Over the valve block of an outdoor gate ram goes a housing that keeps rain and strangers off the adjusting screws. Sizes run forward from the joint of tank and block, and up from the rod's axis. Tank and block flange are 82 × 86 mm, and the flange ends at 13.5 mm; a tapped M5 hole in its top lies at 7 mm. The screws stand 38 mm high at 22 mm, up to 28 mm off centre, and a release key, 36 mm across and 17.5 mm off centre, reaches 57.5 mm high at 36 mm; both are worked from above. A separate lid slides on from the rear and off again, with grooves 3 mm high, 49 mm up and 87 mm across. Its arched roof is 67 mm high inside, and ends at 88 mm. A cam lock for it has a 16 mm barrel with 14 mm flats, 26.5 mm off centre and 47 mm up, facing forward; a spring clip holds it 15.8 mm behind its flange. A roof-shaped rod cover, 76 mm wide, starts at 47 mm. 4,000 a year.

So many features in one thin shell call for a die casting. I use A380, powder-coated, and draw it along the ram with 0.7° of draft. The walls are 2.5 mm thick at the front, 2.2 mm below, 3.3 mm at the sides and 1.8 to 2.3 mm in the deck. The dishes thin the sides to 1.6 mm at the rear edge; the turret that holds the lock is heavier, with 6 mm at its flanks and up to 8 mm at its front. Slides form the side dishes and the well on top.

- **Fit:** the sleeve goes on from the front, over rod and cylinder. Its draft leaves 0.65 mm above and below the flange.
- **Fixing:** one M5 screw draws a 16 mm wide pad under the deck onto the flange, so the cover can't rattle.
- **Access:** a window in the well opens over all screws and the key.
- **Lid:** a rail along each side, 2.4 mm high and 86.4 mm across both, leaves 0.3 mm of play in the grooves.
- **Lock:** the hole is cored as a double D with 0.2 mm of play at its inner end, which the draft opens to 0.6 mm at the flange, so the flats stop the barrel from turning. A boss round it gives the lock's flange its seat.
- **Front:** a beak reaches 24 mm out over the rod cover, and sheds rain past the joint.
- **Rain:** the turret's front wall reaches back under the lid's roof, from 91.3 to 84 mm. A wall of 2.5 mm would only start at 88.8 mm, and rain would drip onto the rod cover through a slit of about 1 mm behind it. The roof overlaps the thick wall by 4 mm in the middle, 0.3 mm above it. Towards the sides the overlap falls to about 1.5 mm, since the lock's clip needs its room there.

CAD program (build123d, mm):

```python
"""Valve cover.

X runs forward from the cover's rear edge, 39 mm behind the joint of tank and block; Y points to the lock's side, Z up from the rod's axis.
"""

import math
from collections import namedtuple
from functools import cache
from build123d import *

DRAFT = math.tan(math.radians(0.7))             # of the die-cast covers, along the ram
SHELL = 2.5                                     # wall of the front dome, and of the lid's roof
TANK_W = 82
TANK_H = 86
TANK_R = 8
GABLE_RIDGE, GABLE_SIDE, GABLE_LEAN = 30, 29, 23
COVER_R = 9
COVER_LOW = -36
HOOD_L = 131
HOOD_W = 92
HOOD_LOW = -46
HOOD_R = 11
HOOD_SHOULDER, HOOD_DECK = 43.7, 46
HOOD_GAP, HOOD_SIDE_GAP = 1.3, 1.7              # round the tank at the mouth; the draft leaves 0.65 at the block's flange
HOOD_SCOOP = [(0, 30), (7, 25), (20, 20), (31, 10), (38, -6), (40, -28)]
HOOD_DISH_LINE = [(-5, 34), (20, 33), (45, 26), (67, 13), (75, 0), (67, -14), (36, -30)]
HOOD_DISH, HOOD_CHIN_R = 1.1, 22
HOOD_DOME = [(62, 64), (100, 56.5), (HOOD_L, 47)]         # station and radius of the dome that rounds the front corners off
HOOD_DOME_EDGE = 6
TURRET_X, TURRET_CORNER, TURRET_FRONT = 96, 117, 130.5
BEAK_TIP, BEAK_FOOT = 155, 1
WINDOW_X, WELL_W, UPSTAND_X, UPSTAND_TOP, DECK_X = 53, 76.5, 22, 51, 8
RAIL_X, RAIL_Z, RAIL_H, RAIL_OUT, RAIL_PLAY = 34, 49, 3, 2, 0.3
HOOD_SCREW_X, HOOD_PAD = 46, 16                 # the screw draws a pad under the deck onto the flange
LOCK_Y, LOCK_Z, LOCK_BOSS, LOCK_FACE = 26.5, 47, 24, 131.3
LOCK_D, LOCK_FLATS, LOCK_PLAY = 16, 14, 0.2     # two flats clock the barrel in its double-D hole
LOCK_SEAT = 115.5
LID_CROWN = 69.5
LID_EAVE = (44, 57)
LID_INNER_W = 83


def rounded(x, w, h, r, z=0):
    """A rounded rectangle across the ram at station x."""
    with BuildSketch(Plane.YZ.offset(x)) as section:
        with Locations((0, z)):
            RectangleRounded(w, h, r)
    return section.sketch


def gable(x, r, low):
    """The rod cover's outline at station x, with corners of radius r; the lower two are centred at height low."""
    foot = GABLE_SIDE + low * math.tan(math.radians(GABLE_LEAN))
    with BuildSketch(Plane.YZ.offset(x)) as section:
        Polygon((0, GABLE_RIDGE), (-GABLE_SIDE, 0), (-foot, low), (foot, low), (GABLE_SIDE, 0), align=None)
        offset(amount=r)
    return section.sketch


def tapered(*sections):
    """A ruled body through the sections."""
    with BuildPart() as body:
        loft(sections, ruled=True)
    return body.part


def side_face(curve, closing, y=0):
    """An outline seen from the side: a smooth curve, closed by straight lines through more points."""
    with BuildSketch(Plane.XZ.offset(-y)) as face:
        with BuildLine():
            Spline(*curve)
            Polyline(curve[-1], *closing, curve[0])
        make_face()
    return face.sketch


def across(curve, closing, half=70):
    """That outline, drawn right across the ram."""
    with BuildPart() as body:
        extrude(side_face(curve, closing), amount=half, both=True)
    return body.part


def slab(x0, x1, y0, y1, z0, z1):
    with BuildPart() as body:
        with Locations((x0, y0, z0)):
            Box(x1 - x0, y1 - y0, z1 - z0, align=Align.MIN)
    return body.part


def cone_x(x0, d0, x1, d1, y=0, z=0):
    """A drafted round along the ram."""
    with BuildPart() as body:
        with Locations(Plane((x0, y, z), x_dir=(0, 1, 0), z_dir=(1, 0, 0))):
            Cone(d0 / 2, d1 / 2, x1 - x0, align=(Align.CENTER, Align.CENTER, Align.MIN))
    return body.part


def dish(line, closing, wall_y, depth, side):
    """A shallow dish in a side wall at wall_y, with a sloping rim."""
    way = 1 if line[len(line) // 2][0] > line[0][0] else -1
    return tapered(side_face(line, closing, side * (wall_y - depth)),
                   side_face([(x + way * 5, z * 1.12) for x, z in line], [(x, z * 1.12) for x, z in closing], side * (wall_y - depth + 3)))


def half_section(outside, inside=None):
    """Half of a round piece, for a revolve about Z: its outline and its bore as (diameter, z), both with z rising."""
    inside = inside or [(0, outside[0][1]), (0, outside[-1][1])]
    with BuildSketch(Plane.XZ) as section:
        Polygon(*[(d / 2, z) for d, z in [*outside, *inside[::-1]]], align=None)
    return section.sketch


Drilling = namedtuple("Drilling", "name at along steps")
POINT, LEAD_IN = math.tan(math.radians(20)), 0.3


def is_fit(hole):
    """Its mouth is reamed or bored, and gets a lead-in."""
    return max(hole.steps, key=lambda step: step[1])[0] in ("ream", "bore")


def drilled(drillings):
    """What those drillings take away."""
    cutters = []
    for hole in drillings:
        depths = sorted({step[2] for step in hole.steps})
        outline, top = [], 0
        for depth in depths:
            kind, d = max((step for step in hole.steps if step[2] >= depth), key=lambda step: step[1])[:2]
            outline = outline[:-1] + [(d, depth)] if outline and outline[-1][0] == d else outline + [(d, top), (d, depth)]
            top = depth
        if is_fit(hole):
            outline[:1] = [(outline[0][0] + 2 * LEAD_IN, 0), (outline[0][0], LEAD_IN)]
        with BuildPart() as cutter:
            revolve(half_section(outline, [(0, 0), (0, top + (kind == "drill") * POINT * d / 2)]), axis=Axis.Z)
        cutters.append(cutter.part.moved(Plane(hole.at, z_dir=hole.along).location))
    return cutters


def hood_half(x):
    return HOOD_W / 2 - DRAFT * x


def hood_section(x):
    """Round below, with square shoulders for the lid."""
    low = HOOD_LOW + DRAFT * (x - HOOD_SCOOP[-1][0])
    with BuildSketch(Plane.YZ.offset(x)) as section:
        with Locations((0, low)):
            Rectangle(2 * hood_half(x), HOOD_SHOULDER - low, align=(Align.CENTER, Align.MIN))
        fillet(section.vertices().group_by(Axis.Y)[0], HOOD_R)
    return section.sketch


def hood_nose(inset):
    """The dome that rounds the front corners off, with the chin cut from it."""
    front = HOOD_L - inset
    rim = [(min(x, front), r - inset + 0.3 * (x - min(x, front))) for x, r in HOOD_DOME]
    with BuildPart() as nose:
        with BuildSketch():
            with BuildLine():
                ThreePointArc(*rim)
                Polyline(rim[2], (front, 0), (-40, 0), (-40, rim[0][1]), rim[0])
            outline = make_face()
            fillet(outline.vertices().group_by(Axis.X)[-1].sort_by(Axis.Y)[-1], HOOD_DOME_EDGE - inset)
        revolve(axis=Axis.X)
        with BuildSketch(Plane.XZ):
            with BuildLine():
                start, end = (HOOD_L - HOOD_CHIN_R - 12, HOOD_LOW - 0.5 + inset), (front + 1, HOOD_LOW + HOOD_CHIN_R)
                ThreePointArc(start, (HOOD_L - 9 - 0.7 * inset, HOOD_LOW + 6.5 + 0.7 * inset), end)
                Polyline(end, (end[0] + 20, end[1]), (end[0] + 20, -80), (start[0] - 30, -80), start)
            make_face()
        extrude(amount=70, both=True, mode=Mode.SUBTRACT)
    return nose.part


def hood_room(grow=0.0):
    def section(x):
        side, g = (gap - DRAFT * x + grow for gap in (HOOD_SIDE_GAP, HOOD_GAP))
        return rounded(x, TANK_W + 2 * side, TANK_H + 2 * g, TANK_R + g)
    with BuildPart() as room:
        add(tapered(section(-30), section(HOOD_L + 5)))
        add(hood_nose(SHELL - grow), mode=Mode.INTERSECT)
    return room.part


def turret_plan(z, inset, rear):
    """The outline from above of the lock's turret, which the lid and the window under it follow."""
    corner, front = TURRET_CORNER - inset, TURRET_FRONT - inset
    with BuildSketch(Plane.XY.offset(z)) as plan:
        with BuildLine():
            ThreePointArc((corner, -hood_half(corner) + inset), (front, 0), (corner, hood_half(corner) - inset))
            Polyline((corner, hood_half(corner) - inset), (rear, hood_half(rear) - inset), (rear, inset - hood_half(rear)), (corner, -hood_half(corner) + inset))
        make_face()
        fillet([v for v in plan.vertices() if abs(v.X - corner) < 0.01], 7)
    return plan.sketch


def vault(drop, x0=-10, x1=HOOD_L + 10):
    """All that lies under the lid's arch, lowered by drop."""
    y, z = LID_EAVE
    radius = (y * y + (LID_CROWN - z) ** 2) / (2 * (LID_CROWN - z))
    with BuildPart() as body:
        with BuildSketch(Plane.YZ.offset(x0)):
            with Locations((0, LID_CROWN - radius)):
                Circle(radius - drop)
        extrude(amount=x1 - x0)
    return body.part


def hood_well():
    """The well under the lid, and the window from it down to the valve screws and the lock."""
    def plan(z, rear):
        lean = math.tan(math.radians(1.2)) * (z - UPSTAND_TOP)
        front, half = TURRET_FRONT - 8 + lean, WELL_W / 2 + lean                         # the wall ahead reaches 4 under the lid's roof
        with BuildSketch(Plane.XY.offset(z)) as outline:
            with BuildLine():
                ThreePointArc((front - 7, -half), (front, 0), (front - 7, half))         # so flat that the lock's clip passes
                Polyline((front - 7, half), (rear - lean, half), (rear - lean, -half), (front - 7, -half))
            make_face()
            fillet(outline.vertices(), 3)
        return outline.sketch
    with BuildPart() as well:
        add(tapered(plan(22, -10), plan(80, -10)))
        with BuildSketch(Plane.XZ):
            Polygon((-20, 0), (WINDOW_X + 1, 0), (WINDOW_X, HOOD_DECK), (-20, HOOD_DECK), align=None)
        extrude(amount=50, both=True, mode=Mode.SUBTRACT)
        for z in (20, LOCK_Z + LOCK_D / 2 + 2):                                          # the seat of the lock's clip stands into it
            with BuildSketch(Plane.XY.offset(z)):
                with Locations((LOCK_SEAT + DRAFT * (z - LOCK_Z), LOCK_Y - LOCK_BOSS / 2 + DRAFT * (z - LOCK_Z))):
                    RectangleRounded(40, 40, 2, align=Align.MIN)
        loft(ruled=True, mode=Mode.SUBTRACT)
    return well.part


def double_d(play):
    """The lock barrel's section, so much larger."""
    with BuildSketch() as section:
        Circle((LOCK_D + play) / 2)
        Rectangle(2 * LOCK_D, LOCK_FLATS + play, mode=Mode.INTERSECT)
    return section.sketch


def hood_mouth():
    """The opening that takes the rod cover."""
    x0, x1 = HOOD_L - 22, BEAK_TIP + 2
    with BuildPart() as mouth:
        add(tapered(gable(x0, COVER_R + 0.2, -40), gable(x1, COVER_R + 0.2 + DRAFT * (x1 - x0), -40)))
        with BuildSketch(Plane.XZ):
            Polygon((x0 - 1, COVER_LOW - 0.3), (x0 - 1, -60), (x1 + 1, -60), (x1 + 1, COVER_LOW - 1.1), align=None)
        extrude(amount=50, both=True, mode=Mode.SUBTRACT)
    return mouth.part


def hood_scoop(shift=0.0):
    """All that lies behind the cover's rear edge."""
    line = [(x + shift, z) for x, z in HOOD_SCOOP]
    return across(line, [(line[-1][0] + 0.6, -100), (-60, -100), (-60, 110), (shift, 110)], 100)


@cache
def hood_casting():
    """The valve cover as it leaves the die."""
    upstand = LID_INNER_W / 2 - 2 * RAIL_PLAY
    with BuildPart() as beak:
        add(tapered(gable(HOOD_L - 12, COVER_R + 3.2, -20), gable(BEAK_TIP + 2, COVER_R + 2.7, -20)))
        with BuildSketch(Plane.XZ):
            Polygon((HOOD_L - 13, BEAK_FOOT), (HOOD_L - 3, BEAK_FOOT), (BEAK_TIP + 1, 44), (HOOD_L - 13, 44), align=None)
        extrude(amount=50, both=True, mode=Mode.INTERSECT)
    with BuildPart() as turret:
        extrude(turret_plan(16, 0.2, TURRET_X), amount=60, dir=(0, 0, 1))
        add(vault(SHELL + RAIL_PLAY), mode=Mode.INTERSECT)
    with BuildPart() as hood:
        add(tapered(hood_section(-2), hood_section(HOOD_L + 2)))
        add(hood_nose(0), mode=Mode.INTERSECT)
        add(turret.part)
        add(beak.part)
        with BuildSketch(Plane.XZ):                                                      # deck and upstand, with a rail along each side
            Polygon((DECK_X, 33), (TURRET_X + 8, 33), (TURRET_X + 8, UPSTAND_TOP), (UPSTAND_X + 6, UPSTAND_TOP), (UPSTAND_X, HOOD_DECK), (DECK_X, HOOD_DECK), align=None)
        extrude(amount=upstand, both=True)
        add(slab(-5, DECK_X, 1 - upstand, upstand - 1, 33, 50), mode=Mode.SUBTRACT)
        rail = upstand + RAIL_OUT + RAIL_PLAY
        add(slab(RAIL_X, TURRET_X + 2, -rail, rail, RAIL_Z - RAIL_H / 2 + RAIL_PLAY, RAIL_Z + RAIL_H / 2 - RAIL_PLAY))
        for side in (1, -1):
            add(dish(HOOD_DISH_LINE, [(-5, -32)], hood_half(WINDOW_X), HOOD_DISH, side), mode=Mode.SUBTRACT)
        add(cone_x(TURRET_CORNER, LOCK_BOSS + 2, LOCK_FACE, LOCK_BOSS - 0.5, LOCK_Y, LOCK_Z))                 # the lock's boss, outside
        add(hood_room(), mode=Mode.SUBTRACT)
        add(cone_x(LOCK_SEAT - 1, LOCK_BOSS - 3, HOOD_L - 1, LOCK_BOSS - 1.5, LOCK_Y, LOCK_Z))                # and inside
        with BuildSketch(Plane.XZ):                                                      # the pad, with a lead-in
            pad = [(x, TANK_H / 2 + DRAFT * (WINDOW_X - x)) for x in (HOOD_SCREW_X - 4.5, WINDOW_X + 3)]
            Polygon((HOOD_SCREW_X - 10, HOOD_DECK - 1), *pad, (WINDOW_X + 3, HOOD_DECK - 1), align=None)
        extrude(amount=HOOD_PAD / 2, both=True)
        for cutter in (hood_scoop(), hood_well(), hood_mouth()):
            add(cutter, mode=Mode.SUBTRACT)
        add(tapered(*[Plane.YZ.offset(x) * Pos(LOCK_Y, LOCK_Z) * double_d(LOCK_PLAY + 2 * DRAFT * (x - LOCK_SEAT)) for x in (LOCK_SEAT - 2, LOCK_FACE + 1)]), mode=Mode.SUBTRACT)
    return hood.part


HOOD_HOLES = [Drilling("fixing screw", (HOOD_SCREW_X, 0, HOOD_DECK), (0, 0, -1), [("drill", 5.5, 5)])]


@cache
def make_valve_cover():
    with BuildPart() as hood:
        add(hood_casting())
        add(drilled(HOOD_HOLES), mode=Mode.SUBTRACT)
    return hood.part


result = make_valve_cover()
```
